Twelve lithium-ion cells make up the battery of an underwater scooter's thruster. They lie side by side in two rows of six. Three identical plates hold them apart: one at the middle of their length, one near each end.

- Cells: 18.4 mm across, 65 long, 47 g each, glued in. The welding strips set a pitch of 19.5 both ways.
- Battery case: 41.6 high inside at its narrowest, across the two rows.
- Along the rows, the group is held between the lid's posts and a foam tape 0.8 thick, 118.1 apart before the tape is squeezed.
- The posts grip the two outer plates in forks 4.25 wide at the bottom and 4.3 at the mouth. They press on the plates' ends near the corners, from 18.3 to 20.2 off the middle of the width.
- The plates must not feed a fire: UL 94 V-0.
- The scooter is dropped and knocked in transport.
- Nine go into each scooter, so 9,000 a year.

Three places and one shape: a flat plate works in all of them, so one mould makes all 9,000. The material must be a grade of PC-ABS that is listed V-0 at 0.75 mm, about the plate's thinnest: the rating holds only from the listed thickness up, and many grades have it only from 1.5.

The plate measures 118.4 × 41 × 4. The length squeezes the tape by 0.3 mm, the width leaves 0.3 mm a side in the case, and the thickness leaves just over 0.1 mm a side in the forks. The cell holes taper from 18.76 to 18.62, which gives 0.1 to 0.2 mm a side for glue and lets the mould's pins draw.

At a pitch of 19.5 only 0.74 mm of plastic is left between neighbouring cells. That is thin, but it is a short neck between thicker places, so it fills. Where four cells meet, the plastic would be almost 9 mm across and would sink, so five holes of 5.5 core it out and leave about 1.7 round each. The outer rim is 1.1 to 1.4 thick beside the cells. Between them it would swell to about 6 mm across, at five places on each long edge and one on each end, and these would sink too: each has a hole of 3 with its middle 3 from the edge, which leaves 1.4 to 1.7 round it. The four corners would be about 4.6 across and would sink where the posts press: each has a hole of 2 with its middle 2.3 from both edges, which leaves 1.3 to the edges and about 1.4 to the cell.

The corners have a radius of only 0.5. A radius of 2 would end the flat 18.5 from the middle, so the posts would bear on a strip less than 0.2 wide, which a drop would dent. The radius of 0.5 gives them 1.7.

CAD program (FreeCAD, mm):

```python
"""Cell holder."""

import math
import FreeCAD as App
import Part
from FreeCAD import Vector

SIDES = (1, -1)
Z = Vector(0, 0, 1)
CELL_D = 18.4
CELL_PITCH = 19.5
CELL_COLUMNS = 6
HOLDER_SIZE = (118.4, 41)
HOLDER_T = 4
HOLDER_R = 0.5  # small, so that the lid's posts bear on the flat of the ends
CELL_SPOTS = [((i - (CELL_COLUMNS - 1) / 2) * CELL_PITCH, s * CELL_PITCH / 2) for s in SIDES for i in range(CELL_COLUMNS)]
# Holes that core the rim where it swells between the cells, and at the corners
RIM_SPOTS = [(x + CELL_PITCH / 2, s * (HOLDER_SIZE[1] / 2 - 3)) for s in SIDES for x, y in CELL_SPOTS[:CELL_COLUMNS - 1]] + [(s * (HOLDER_SIZE[0] / 2 - 3), 0) for s in SIDES]
CORNER_SPOTS = [(a * (HOLDER_SIZE[0] / 2 - 2.3), b * (HOLDER_SIZE[1] / 2 - 2.3)) for a in SIDES for b in SIDES]


def slope(degrees):
    return math.tan(math.radians(degrees))


def peg(at, way, d, length, draft):
    """A boss or core pin that is d across at its root and narrows along its way."""
    return Part.makeCone(d / 2, d / 2 - length * slope(draft), length, Vector(*at), way)


def rounded_rectangle(width, depth, r, z):
    """A centred rectangular wire with round corners, at height z."""
    x, y = width / 2 - r, depth / 2 - r
    centres = [(x, y), (-x, y), (-x, -y), (x, -y)]
    arcs = [Part.makeCircle(r, Vector(cx, cy, z), Z, 90 * i, 90 * (i + 1)) for i, (cx, cy) in enumerate(centres)]
    edges = []
    for i, arc in enumerate(arcs):
        following = arcs[(i + 1) % 4]
        edges += [arc, Part.makeLine(arc.Vertexes[-1].Point, following.Vertexes[0].Point)]
    return Part.Wire(edges)


inset = HOLDER_T * slope(1)
bottom = rounded_rectangle(*HOLDER_SIZE, HOLDER_R, 0)
top = rounded_rectangle(HOLDER_SIZE[0] - 2 * inset, HOLDER_SIZE[1] - 2 * inset, HOLDER_R - inset, HOLDER_T)
holder = Part.makeLoft([bottom, top], True, True)

holes = [peg((x, y, 0), Z, CELL_D + 0.36, HOLDER_T, 1) for x, y in CELL_SPOTS]
holes += [peg((x + CELL_PITCH / 2, 0, 0), Z, 5.5, HOLDER_T, -1) for x, y in CELL_SPOTS[:CELL_COLUMNS - 1]]
holes += [peg((x, y, 0), Z, 3, HOLDER_T, 1) for x, y in RIM_SPOTS]
holes += [peg((x, y, 0), Z, 2, HOLDER_T, 1) for x, y in CORNER_SPOTS]
holder = holder.cut(holes)

result = holder
Part.show(result)
```
